- Drives the third stage of a servo's gear train and carries the second-stage wheel at its foot.
- Datum: top of the thrust washer it stands on, on the axis; z up.
- It turns on a fixed, hardened 1.99 mm pin. A bush face limits it above, at z = 6.35.
- Carried wheel: a hub web 1.5 mm thick, at z = 0.05 to 1.55, with its bore cut to suit. The wheel's rim hangs below the web, so its 40 N of tooth force tends to tilt the gear.
- Driven wheel: module 0.4, 35 teeth, shift -0.4, 9 mm away, z = 3.9 to 6.3.
- Torque at stall: 0.28 N·m. Speed: up to 1,860 rpm.
- Greased for life; kerb blows come back through the teeth.
- 3,000 a year.

Ten teeth follow from the driven wheel and the distance. A shift of +0.4 all but removes the undercut that ten teeth would have, and gives a 3.32 mm root, with 0.66 mm of steel round the 2 mm bore.

The tooth force is 0.28 / 0.002 = 140 N. On a 2.4 mm face, with a form factor of about 0.28, the root sees some 520 MPa. That rules out brass and soft steel, so the pinion is case-hardened 16MnCr5.

It is 6.25 mm long, nearly the whole space between washer and bush. The long bore resists the tilt from the low-hung wheel, and 0.05 mm of play remains at each end. The teeth are hobbed from end to end. The lowest 1.5 mm is turned down from 5.12 to 4.48 mm and left unhardened, so that it can be pressed into the wheel's web and drive it through the teeth. A small lead on the end starts the press, and the bore is lapped afterwards.

The part in FreeCAD (millimetres):

```python
"""Second pinion. z = 0 is its lower end, 0.05 above the brief's datum, the top of the washer."""

import math
import FreeCAD as App
import Part
from FreeCAD import Vector


class Gear:
    def __init__(self, module, teeth, shift, face, backlash=0):
        self.module = module
        self.teeth = teeth
        self.shift = shift
        self.face = face
        self.backlash = backlash


PRESSURE_ANGLE = 20
PINION_2 = Gear(0.4, 10, 0.4, 6.25)
TOOTH_CHAMFER = 0.1
STUB_LEAD = 0.2
BELL_WEB = 1.5


def tip_d(gear):
    return gear.module * (gear.teeth + 2 + 2 * gear.shift)


def root_d(gear):
    return gear.module * (gear.teeth - 2.5 + 2 * gear.shift)


def stub_d(pinion):
    """The pinion's teeth are turned down to this, and drive its wheel as a spline."""
    return pinion.module * (pinion.teeth + 1.2)


FAR_BORE = 2


def polar(r, degrees):
    return Vector(r * math.cos(math.radians(degrees)), r * math.sin(math.radians(degrees)), 0)


def turned(*points):
    """A solid of revolution about z, from (diameter, height) points."""
    # Drawn on +y, so that the seam falls in a gap between the teeth
    outline = [Vector(0, d / 2, z) for d, z in points]
    profile = Part.Face(Part.makePolygon(outline + outline[:1]))
    return profile.revolve(Vector(0, 0, 0), Vector(0, 0, 1), 360)


def half_tooth(gear, r):
    """Half the angle that an involute tooth covers at radius r, in degrees."""
    pressure, pitch_r = math.radians(PRESSURE_ANGLE), gear.module * gear.teeth / 2
    here = math.acos(min(1, pitch_r * math.cos(pressure) / r))
    thick = gear.module * (math.pi / 2 + 2 * gear.shift * math.tan(pressure)) - gear.backlash
    return math.degrees(thick / (2 * pitch_r) + math.tan(pressure) - pressure - math.tan(here) + here)


def teeth(gear, outside):
    """The toothed outline, with a tooth on +x."""
    root, tip, step = root_d(gear) / 2, outside / 2, 360 / gear.teeth
    base = max(root + 0.55 * gear.module, gear.module * gear.teeth / 2 * math.cos(math.radians(PRESSURE_ANGLE)))
    middle = (base + tip) / 2
    curves = []
    for k in range(gear.teeth):
        def flank(r, side):
            return polar(r, k * step + side * half_tooth(gear, r))
        next_base = polar(base, (k + 1) * step - half_tooth(gear, base))
        curves += [
            Part.Arc(flank(base, -1), flank(middle, -1), flank(tip, -1)),
            Part.LineSegment(flank(tip, -1), flank(tip, 1)),
            Part.Arc(flank(tip, 1), flank(middle, 1), flank(base, 1)),
            Part.Arc(flank(base, 1), polar(root, (k + 0.5) * step), next_base),
        ]
    return Part.Face(Part.Wire([curve.toShape() for curve in curves]))


def pinion_profile(gear, stub):
    """(diameter, height) of a pinion's blank; the first stub mm are turned down for its wheel, and are not case-hardened."""
    tip, c = tip_d(gear), TOOTH_CHAMFER
    return [
        (stub_d(gear) - 2 * STUB_LEAD, 0),
        (stub_d(gear), STUB_LEAD),
        (stub_d(gear), stub),
        (tip, stub),
        (tip, gear.face - c),
        (tip - 2 * c, gear.face),
    ]


gear = PINION_2
bore = FAR_BORE
stub = BELL_WEB

part = teeth(gear, tip_d(gear) + 0.02).extrude(Vector(0, 0, gear.face))
part = part.common(turned((bore, 0), *pinion_profile(gear, stub), (bore, gear.face)))

result = part.removeSplitter()
Part.show(result)
```
